This is the body of a 300 W servomotor. It carries the stator and front bearing and bolts the motor to its machine. Positions run back from the mounting face; x points right and y up, seen from the front.

- Machine: 30 H7 bore, 3 mm deep; four M4 threads on a 46 mm circle, at 45 degrees. The M4 x 10 screws, with 2 mm of washers, go in from behind.
- Front bearing 8 x 19 x 6, from 2 to 8 mm; it must be fixed both ways.
- Stator stack, 34.96 mm across, from 17 to 74 mm; its front end turns, with their insulator, are 32.6 mm across and reach forward to 12.4 mm.
- Rear housing: joins at 85 mm with a 34.98 mm spigot, 3.5 mm long, and two M2.5 screws at (-17.4, 11.3) and (17.4, -11.3).
- Torque: 1.46 N m at peak. The winding is cast in resin, which must not turn.
- Winding at about 150 °C; its heat leaves through this part.
- Room: 50 mm square.
- 3,000 a year.

One die casting in A380 forms the flange, bearing hub and screw pockets together and conducts heat well; the seats are then turned. The body is 40 mm square, which leaves 2.5 mm of wall at the flats round the 35 mm stator bore.

The screw heads need pockets behind the 3.3 mm flange, and these cut into the corners. There the bore steps down to 33 mm, just clear of the end turns, which keeps 1.7 mm of wall; at 35 mm only 0.7 would be left. A pocket is 11.4 mm long, but a screw with its head is 14 mm, so shallower grooves run on to the rear and let the screw tilt in.

The bearing stands against a front shoulder, with a circlip groove behind it. Four ribs, 2.2 mm wide at the root and 5 mm high, join the hub to the wall, and the resin sets between them and can't turn. The pilot is 29.99 mm, 2.5 mm high.

CAD program (build123d, mm):

```python
"""Motor housing. z = 0 is the mounting face and z points forward, so positions behind it are negative."""

from math import cos, radians, sin, tan
from build123d import *

FRAME = 40
EDGE = 0.3  # lead-in on turned edges
PILOT_PLAY = 0.01  # the pilot lies in the middle of its h7
HOUSING_L = 85
FLANGE_T, FLANGE_R = 3.3, 1.8
MOTOR_PILOT_D, MOTOR_PILOT_H = 30, 2.5
FLANGE_PCD, FLANGE_HOLE_D = 46, 4.3
SEAL_RECESS_D = 16
POCKET_AT, POCKET_WALL, POCKET_R, POCKET_BLEND = -14.7, 11.6, 4.4, 1
GROOVE_WALL, GROOVE_R = 13.6, 1
CAST_R = 0.5
WALL_DRAFT = 1
STATOR_D, END_TURN_D, END_TURN_AT = 35, 33, -11.5
FRONT_HUB_D, FRONT_HUB_AT, FRONT_WALL_AT = 24.4, -11, -3.5
RIBS, RIB_W, RIB_H = 4, 2.2, 5  # round the front hub; they key the potted stator
B698 = (8, 19, 6, 11.5, 16.2)
FRONT_BEARING_AT = -8
CLIP_J19 = (20, 1, 2.2, 3.9, 2)
CLIP_PLAY = 0.1
SHEETS, SHEET_T = 114, 0.5
STACK_L = SHEETS * SHEET_T
STACK_AT = -17 - STACK_L
REAR_SCREW = (-17.4, 11.3)  # and its opposite
TAPS = {2: (1.6, 0.4), 2.5: (2.05, 0.45), 3: (2.5, 0.5), 4: (3.3, 0.7), 8: (6.8, 1.25)}
DRILL_POINT = tan(radians(20))  # length of a 140 degree point, per mm of radius
REAR_THREAD_L = 5
HOUSING_BORE = (-HOUSING_L, (STATOR_D, STACK_AT + STACK_L), (END_TURN_D, END_TURN_AT))
HOUSING_SEAT = (FRONT_HUB_AT, (B698[1], FRONT_BEARING_AT + B698[2]), (SEAL_RECESS_D, MOTOR_PILOT_H))
HOUSING_GROOVE = (CLIP_J19[0], FRONT_BEARING_AT - CLIP_J19[1] - CLIP_PLAY, CLIP_J19[1] + CLIP_PLAY)


def polar(r, angle):
    return r * cos(radians(angle)), r * sin(radians(angle))


def both(point):
    """A point and its opposite across the axis."""
    return [point, (-point[0], -point[1])]


def rim(steps, inside=False, edge=EDGE):
    """The (r, z) points along a stepped shaft or bore, with a lead-in on every standing edge."""
    z, out, way = steps[0], [], -1 if inside else 1
    sizes = [None, *(d for d, _ in steps[1:]), None]
    for k, (d, end) in enumerate(steps[1:], 1):
        rise = [4 * edge if other is None else way * (d - other) / 2 for other in (sizes[k - 1], sizes[k + 1])]
        a, b = (min(edge, h / 3, (end - z) / 3) for h in rise)
        out += [(d / 2 - way * a, z), (d / 2, z + a)] if a > 0 else [(d / 2, z)]
        out += [(d / 2, end - b), (d / 2 - way * b, end)] if b > 0 else [(d / 2, end)]
        z = end
    return out


def half_section(points, rounds=()):
    """The face through these (r, z) points, to revolve; rounds: (point, radius)."""
    with BuildSketch(Plane.XZ) as section:
        with BuildLine():
            Polyline(*points, close=True)
        make_face()
        for point, radius in rounds:
            fillet(section.vertices().sort_by_distance((*point, 0))[0], radius)
    return section.sketch


def bored(steps, edge=EDGE):
    return half_section(rim(steps, True, edge) + [(0, steps[-1][1]), (0, steps[0])])


def band(d0, d1, z, width):
    return half_section([(d0 / 2, z), (d1 / 2, z), (d1 / 2, z + width), (d0 / 2, z + width)])


def drill_depth(d, thread):
    """How deep the tap drill's full diameter goes under a blind thread."""
    return thread + 2.5 * TAPS[d][1]


def tapped(d, thread):
    """A blind tapped hole down from z = 0, with its drill's point."""
    r, deep = TAPS[d][0] / 2, drill_depth(d, thread)
    with BuildPart() as hole:
        revolve(half_section([(0, 0), (d / 2, 0), (d / 2, -thread), (r, -thread), (r, -deep), (0, -deep - r * DRILL_POINT)]), Axis.Z)
    return hole.part


def grooved_square(wall, inner_r, z):
    """The frame with a groove in each corner; the upright walls have draft."""
    half, lean = FRAME / 2, (FRAME / 2 - wall) * tan(radians(WALL_DRAFT))
    corner = [(half, wall), (wall, wall), (wall - lean, half)]
    with BuildSketch(Plane.XY.offset(z)) as section:
        with BuildLine():
            Polyline(*[(sx * x, sy * y) for sx, sy in ((1, 1), (-1, 1), (-1, -1), (1, -1)) for x, y in corner[::sx * sy]], close=True)
        make_face()
        fillet([v for v in section.vertices() if max(abs(v.X), abs(v.Y)) > half - 0.01], CAST_R)
        fillet([v for v in section.vertices() if abs(abs(v.X) - wall) + abs(abs(v.Y) - wall) < 0.01], inner_r)
    return section.sketch


def housing_body():
    """The outside of the motor housing, from its rear face to its flange face."""
    with BuildPart() as body:
        with BuildSketch():
            RectangleRounded(FRAME, FRAME, FLANGE_R)
        extrude(amount=-FLANGE_T)
        extrude(grooved_square(POCKET_WALL, POCKET_R, POCKET_AT + POCKET_BLEND), -FLANGE_T - POCKET_AT - POCKET_BLEND, dir=(0, 0, 1))
        blend = [polar(POCKET_BLEND, a) for a in (0, 30, 60, 90)]  # at the pockets' rear ends
        loft([grooved_square(POCKET_WALL + POCKET_BLEND - u, POCKET_R - POCKET_BLEND + u, POCKET_AT + POCKET_BLEND - v) for u, v in blend])
        extrude(grooved_square(GROOVE_WALL, GROOVE_R, -HOUSING_L), HOUSING_L + POCKET_AT, dir=(0, 0, 1))
    return body.part


def housing_rib(inner, outer):
    """It runs from the hub to the wall, with draft, and rounded at its root and its crest."""
    half = [(RIB_W, FRONT_WALL_AT + 1), (RIB_W, FRONT_WALL_AT), (RIB_W / 2, FRONT_WALL_AT), (RIB_W / 2 - 0.2, FRONT_WALL_AT - RIB_H)]
    corners = half + [(-x, z) for x, z in half[::-1]]
    with BuildPart() as rib:
        extrude(Pos(0, inner, 0) * half_section(corners, [(p, CAST_R) for p in corners[2:6]]), outer - inner, dir=(0, 1, 0))
    return rib.part


def housing_hollow():
    """The cored ring round the front bearing's hub, between its ribs."""
    outer, inner, lean = END_TURN_D / 2 - 0.4, FRONT_HUB_D / 2, 0.4
    floor = [(outer - lean, FRONT_WALL_AT), (inner + lean, FRONT_WALL_AT)]
    with BuildPart() as hollow:
        revolve(half_section([(0, END_TURN_AT), (outer, END_TURN_AT), *floor, (inner, FRONT_HUB_AT), (0, FRONT_HUB_AT)], [(p, 1) for p in floor]), Axis.Z)
        with PolarLocations(0, RIBS):
            add(housing_rib(inner - 1, outer + 1), mode=Mode.SUBTRACT)
    return hollow.part


with BuildPart() as housing:
    add(housing_body())
    revolve(half_section([(0, 0), (MOTOR_PILOT_D / 2 - PILOT_PLAY / 2, 0), *rim((0, (MOTOR_PILOT_D - PILOT_PLAY, MOTOR_PILOT_H)))[2:], (0, MOTOR_PILOT_H)]), Axis.Z)
    revolve(half_section([*rim(HOUSING_BORE, True)[:-2], (END_TURN_D / 2, END_TURN_AT), (0, END_TURN_AT), (0, -HOUSING_L)]), Axis.Z, mode=Mode.SUBTRACT)
    add(housing_hollow(), mode=Mode.SUBTRACT)
    revolve(bored(HOUSING_SEAT), Axis.Z, mode=Mode.SUBTRACT)
    revolve(band(0, *HOUSING_GROOVE), Axis.Z, mode=Mode.SUBTRACT)
    with PolarLocations(FLANGE_PCD / 2, 4, 45):
        Hole(FLANGE_HOLE_D / 2, FLANGE_T)
    with Locations(*[Pos(x, y, -HOUSING_L) * Rot(180, 0, 0) for x, y in both(REAR_SCREW)]):
        add(tapped(2.5, REAR_THREAD_L), mode=Mode.SUBTRACT)

result = housing.part
```
